Design the crank that swings two discs in a robot joint reducer. Distances are from the plane midway between the discs.

Either side of it sits a 27 x 40 x 12 roller cage whose rollers run directly on your part. The two centres are 1.3 mm off the axis, in opposite directions. Each cage is followed by a 1 mm washer, whose inner face lies at 12.2 mm, then a tapered bearing with a 15 mm bore and a 14 mm long cone. In front, a 7 mm gear starts at 31.5 mm, on a JIS D2001 15 x 10 x 1.25 spline, between two SW 15 snap rings, the front one sunk 0.2 mm into the gear's face.

Keep within 33 mm behind and 43 mm in front. Torque is 6.8 Nm, or 34 Nm in an emergency stop, when one cage also loads the crank with 24 kN. Two cranks work side by side, so gear and throws must be timed alike on all 10,000 a year.

Rollers running on the steel itself call for a hard surface over a tough core: 16MnCr5, case-hardened all over, with journals and throws ground. It is turned about three axes, one for the journals and one for each throw.

The throws are 27 mm and meet at a 1.1 mm relief. There is no collar, so each cage slides on from its own end and is kept there by the washer and the pressed cone. Each journal is 15.015 mm for that press fit and meets its throw in a 1 mm radius, to ease the stress where the bending load enters.

The spline's tips are 14.75 mm, so the front cone passes over them. An 11.2 mm neck behind gives the cutter some run-out. At 34 Nm it sees 16T/πd³ = 123 MPa in torsion. A flat on the rear end is the one datum for spline and throws, which makes all cranks alike.

The model, in build123d:

```python
"""Crankshaft. The timing flat, the front throw and a spline tooth point along +x.

The plane midway between the discs is at z = 33, and the front is toward +z.
"""

import math
from build123d import *

MID_Z = 33  # the plane midway between the discs
EDGE = 0.5  # usual chamfer
DRILL_ANGLE = 140
PRESSURE_ANGLE = 20
GEAR_W = 7
GEAR_Z = 64.5
RING_SEAT_DEPTH = 0.2
SPLINE_MODULE, SPLINE_TEETH, SPLINE_SHIFT, SPLINE_TIP_D = 1.25, 10, 0.8, 14.75
SPLINE_MAJOR_D = 15
SPLINE_PLAY = 0.005
SNAP_D = 14.2
SNAP_T = 1.2
SNAP_GROOVE_W = 1.3
THROW = 1.3
TAPER_D = 15
THROW_D = 27
CAGE_W = 12
CONE_PRESS = 0.015
CAGE_PLAY = 0.2
THROW_END = CAGE_W + CAGE_PLAY
UNDERCUT_R, UNDERCUT_W, UNDERCUT_ANGLE = 1, 2, 15  # at the journals' shoulders, after DIN 509 form E
CRANK_Z0, CRANK_Z1 = 2, 74.5
FLAT_R, FLAT_L = 5, 3  # timing flat on the rear end
JOURNAL_Z1, SPLINE_Z0, CRANK_NECK_D = 58.5, 62, 11.2  # the neck is the spline cutter's run-out
CRANK_RELIEF_W, CRANK_RELIEF_DEPTH, CRANK_EDGE = 1.1, 0.2, 0.3
UNDERCUT_FLOOR = UNDERCUT_W - CRANK_RELIEF_DEPTH / math.tan(math.radians(UNDERCUT_ANGLE))
THROW_NECK_D = THROW_D - 2 * (THROW + CRANK_RELIEF_DEPTH)
CENTRE_HOLE_D, CENTRE_HOLE_L, CENTRE_CSK_D = 2, 4, 4.25  # DIN 332 A2
SNAP_Z = (GEAR_Z - SNAP_T, GEAR_Z + GEAR_W - RING_SEAT_DEPTH)
SNAP_GROOVE_Z = (GEAR_Z - SNAP_GROOVE_W, SNAP_Z[1])


def polar(radius, angle):
    return radius * math.cos(math.radians(angle)), radius * math.sin(math.radians(angle))


def half_section(corners):
    """A sketch to revolve about z. Corners are (r, z), or (r, z, size) with a chamfer, or (r, z, -size) with a radius."""
    with BuildSketch() as sketch:
        with BuildLine():
            Polyline(*[c[:2] for c in corners], close=True)
        make_face()
        for r, z, size in (c for c in corners if len(c) == 3):
            corner = sketch.vertices().sort_by_distance((r, z, 0))[0]
            chamfer(corner, size) if size > 0 else fillet(corner, -size)
    return Plane.XZ * sketch.sketch


def point_length(d, angle=DRILL_ANGLE):
    return d / 2 / math.tan(math.radians(angle / 2))


def hole_tool(steps, mouth_d=0, mouth_angle=90, point=DRILL_ANGLE):
    """A blind hole from z = 0 down: (diameter, depth) steps, a countersunk mouth and the drill's point."""
    d = steps[0][0]
    corners = [(0, 0), (mouth_d / 2, 0), (d / 2, -point_length(mouth_d - d, mouth_angle))] if mouth_d else [(0, 0), (d / 2, 0)]
    for (d, depth), following in zip(steps, [*steps[1:], None]):
        corners += [(d / 2, -depth), (following[0] / 2, -depth) if following else (0, -depth - point_length(d, point))]
    with BuildPart() as tool:
        revolve(half_section(corners), Axis.Z)
    return tool.part


def turned(corners):
    """A turned body to add or cut."""
    with BuildPart() as body:
        revolve(half_section(corners), Axis.Z)
    return body.part


def flank(module, teeth, shift, r0, r1, thinning, steps=8):
    """(radius, half tooth angle) along an involute flank from r0 to r1."""
    alpha = math.radians(PRESSURE_ANGLE)
    base = module * teeth / 2 * math.cos(alpha)
    half = (math.pi / 2 + 2 * shift * math.tan(alpha) - thinning / module) / teeth + math.tan(alpha) - alpha
    r0 = max(r0, base)
    radii = [r0 + (r1 - r0) * (k / steps) ** 1.5 for k in range(steps + 1)]
    return [(r, math.degrees(half - math.tan(math.acos(base / r)) + math.acos(base / r))) for r in radii]


def toothed(module, teeth, shift, tip_d, thinning=0, root_d=None, root_round=0):
    """Outline of involute teeth, one of them on +x."""
    root = root_d / 2 if root_d else module * (teeth / 2 - 1.25 + shift)
    side = flank(module, teeth, shift, root + root_round, tip_d / 2, thinning)
    pitch, (r0, a0), (r1, a1) = 360 / teeth, side[0], side[-1]
    with BuildSketch() as sketch:
        with BuildLine():
            for at in (k * pitch for k in range(teeth)):
                Spline(*[polar(r, at - a) for r, a in side])
                ThreePointArc(polar(r1, at - a1), polar(r1, at), polar(r1, at + a1))
                Spline(*[polar(r, at + a) for r, a in reversed(side)])
                ThreePointArc(polar(r0, at + a0), polar(root, at + pitch / 2), polar(r0, at + pitch - a0))
        make_face()
    return sketch.sketch


# The hob's shallow flutes on the end of the front journal are left out
journal, relief = (TAPER_D + CONE_PRESS) / 2, TAPER_D / 2 - CRANK_RELIEF_DEPTH
tip, neck, throw = SPLINE_TIP_D / 2, CRANK_NECK_D / 2, THROW_D / 2
rear, front = MID_Z - THROW_END, MID_Z + THROW_END
grooves = [c for z in SNAP_GROOVE_Z for c in ((tip, z), (SNAP_D / 2, z), (SNAP_D / 2, z + SNAP_GROOVE_W), (tip, z + SNAP_GROOVE_W))]
with BuildPart() as crank:
    revolve(half_section([
        (0, CRANK_Z0), (journal, CRANK_Z0, EDGE), (journal, rear - UNDERCUT_W), (relief, rear - UNDERCUT_FLOOR),
        (relief, rear, -UNDERCUT_R), (THROW_NECK_D / 2, rear), (THROW_NECK_D / 2, front), (relief, front, -UNDERCUT_R),
        (relief, front + UNDERCUT_FLOOR), (journal, front + UNDERCUT_W), (journal, JOURNAL_Z1, EDGE), (neck, JOURNAL_Z1),
        (neck, SPLINE_Z0), (tip, SPLINE_Z0), *grooves, (tip, CRANK_Z1, CRANK_EDGE), (0, CRANK_Z1)]), Axis.Z)
    with Locations((THROW, 0, MID_Z), Location((-THROW, 0, MID_Z), (180, 0, 0))):
        add(turned([(0, CRANK_RELIEF_W / 2), (throw, CRANK_RELIEF_W / 2), (throw, THROW_END, CRANK_EDGE), (0, THROW_END)]))
    with Locations((FLAT_R, 0, CRANK_Z0)):
        Box(TAPER_D, TAPER_D, FLAT_L, align=(Align.MIN, Align.CENTER, Align.MIN), mode=Mode.SUBTRACT)
    with BuildSketch(Plane.XY.offset(SPLINE_Z0)):
        Circle(SPLINE_TIP_D)
        add(toothed(SPLINE_MODULE, SPLINE_TEETH, SPLINE_SHIFT, SPLINE_MAJOR_D, SPLINE_PLAY), mode=Mode.SUBTRACT)
    extrude(amount=CRANK_Z1 - SPLINE_Z0, mode=Mode.SUBTRACT)
    with Locations((0, 0, CRANK_Z1), Location((0, 0, CRANK_Z0), (180, 0, 0))):
        add(hole_tool([(CENTRE_HOLE_D, CENTRE_HOLE_L)], CENTRE_CSK_D, 60), mode=Mode.SUBTRACT)

result = crank.part
```
